This part bolts our tool release cylinder to the spindle head. Heights are from the head's pad, 140 mm square with a 60 mm opening and M12 bolts on squares of 117 and 84 mm.

- Rod housing: its shoulder sits at 24 mm, and its 65.94 mm spigot reaches down to 2.3 mm. A 2.5 mm pin, 37.5 mm behind the axis, stands 2.25 mm out below the shoulder.
- Rod: 40 mm, in a 48 mm wiper that must be held up at 2 mm. The wiper's lip, just under 42 mm across, hangs below.
- Eight M8 x 110 screws, from below, on a 93 mm circle starting at 22.5°: 12.5 kN each. Their block sits at 99 mm, but they must catch while a spring holds it 24.5 mm higher.
- Switch plate: on the right side, two M5 screws at 13 mm, 10 mm in front of and 26 mm behind the axis.

The ram's reaction lifts with 42.3 kN. Expect coolant mist. 1,500 a year.

The screw heads decide most of this part. They have to be sunk into the underside, clear of the pad, and the screws must catch with the block 24.5 mm high. Counterbores 15 mm deep let the screws reach 125 mm, which is 26 mm into the seated block, so they catch by 1.5 mm.

That leaves 9 mm of metal over each head. The shear there is 12,500 / (π x 13 x 9) = 34 MPa. The head bears on 69 mm², at 181 MPa, which C45 steel takes without setting.

I mill it from plate, 24 mm thick, and blacken it against the mist. A 66 mm seat bored from the top leaves a 2 mm floor. The floor holds the wiper up, and its 42 mm hole lets the lip through. The spigot ends 0.3 mm above the floor, so the housing rests on its shoulder.

The M12 bolts get 13 mm holes and share the lift at 42.3 / 8 = 5.3 kN each. The pin has a blind hole, 2.7 mm by 3 mm deep. The M5 threads are 13 mm deep.

The model, in CadQuery:

```python
"""Flange."""

import math
import cadquery as cq

EDGE = 0.5
CORNER_R = 1  # upright edges
POINT = math.tan(math.radians(31))  # height of a drill's point over its radius
G14 = 13.16
CORE = {4: 3.3, 5: 4.2, 6: 5, 8: 6.8, G14: 11.8}
CLEAR = {3: 3.4, 4: 4.5, 5: 5.5, 8: 9}
HEAD_SEAT = 14  # counterbore for M8
FLANGE_W, FLANGE_T = 140, 24
MOUNT_SQUARES, MOUNT_HOLE = (117, 84), 13  # for the machine's M12 bolts
STACK_CIRCLE = 93
STACK_N = 8
STACK_SINK = 15
FLANGE_HOLE, FLANGE_SEAT, FLANGE_FLOOR = 42, 66, 2  # seat of the rod housing
DOWEL_XY = (0, 37.5)
DOWEL_HOLE = 2.7
DOWEL_DEPTH = 3
PLATE_SCREWS_Y = (-10, 26)
PLATE_SCREW_Z = 13
PLATE_THREAD = 13
PLATE_DRILL = 16
CORNERS = [(1, 1), (-1, 1), (-1, -1), (1, -1)]
MOUNT_XY = [(i * side / 2, j * side / 2) for side in MOUNT_SQUARES for i, j in CORNERS]


def drilled(d, depth, thread=0, thread_depth=0):
    """A hole into -z that ends in the drill's point, and its thread."""
    hole = (
        cq.Workplane("XZ")
        .polyline([(0, 0), (d / 2, 0), (d / 2, -depth), (0, -depth - d / 2 * POINT)])
        .close()
        .revolve(360, (0, 0), (0, 1))
    )
    if thread:
        hole = hole.union(cq.Workplane("XY").circle(thread / 2).extrude(-thread_depth))
    return hole


def tapped(thread, thread_depth, depth):
    return drilled(CORE[thread], depth, thread, thread_depth)


flange = (
    cq.Workplane("XY")
    .box(FLANGE_W, FLANGE_W, FLANGE_T, centered=(True, True, False))
    .edges("|Z")
    .fillet(CORNER_R)
    .faces(">Z")
    .workplane(origin=(0, 0, 0))
    .cboreHole(FLANGE_HOLE, FLANGE_SEAT, FLANGE_T - FLANGE_FLOOR)
    .faces(">Z")
    .workplane(origin=(0, 0, 0))
    .pushPoints(MOUNT_XY)
    .hole(MOUNT_HOLE)
    .faces("<Z")
    .workplane(origin=(0, 0, 0))
    .polarArray(STACK_CIRCLE / 2, 180 / STACK_N, 360, STACK_N)
    .cboreHole(CLEAR[8], HEAD_SEAT, STACK_SINK)
)

plate_screw = tapped(5, PLATE_THREAD, PLATE_DRILL).rotate((0, 0, 0), (0, 1, 0), 90)
for y in PLATE_SCREWS_Y:
    flange = flange.cut(plate_screw.translate((FLANGE_W / 2, y, PLATE_SCREW_Z)))

flange = flange.cut(drilled(DOWEL_HOLE, DOWEL_DEPTH).translate((*DOWEL_XY, FLANGE_T)))

# rim of the seat, the widest circle on the top face
flange = (
    flange.faces(">Z")
    .edges("%CIRCLE")
    .edges(cq.selectors.RadiusNthSelector(-1))
    .chamfer(EDGE)
)

result = flange
```
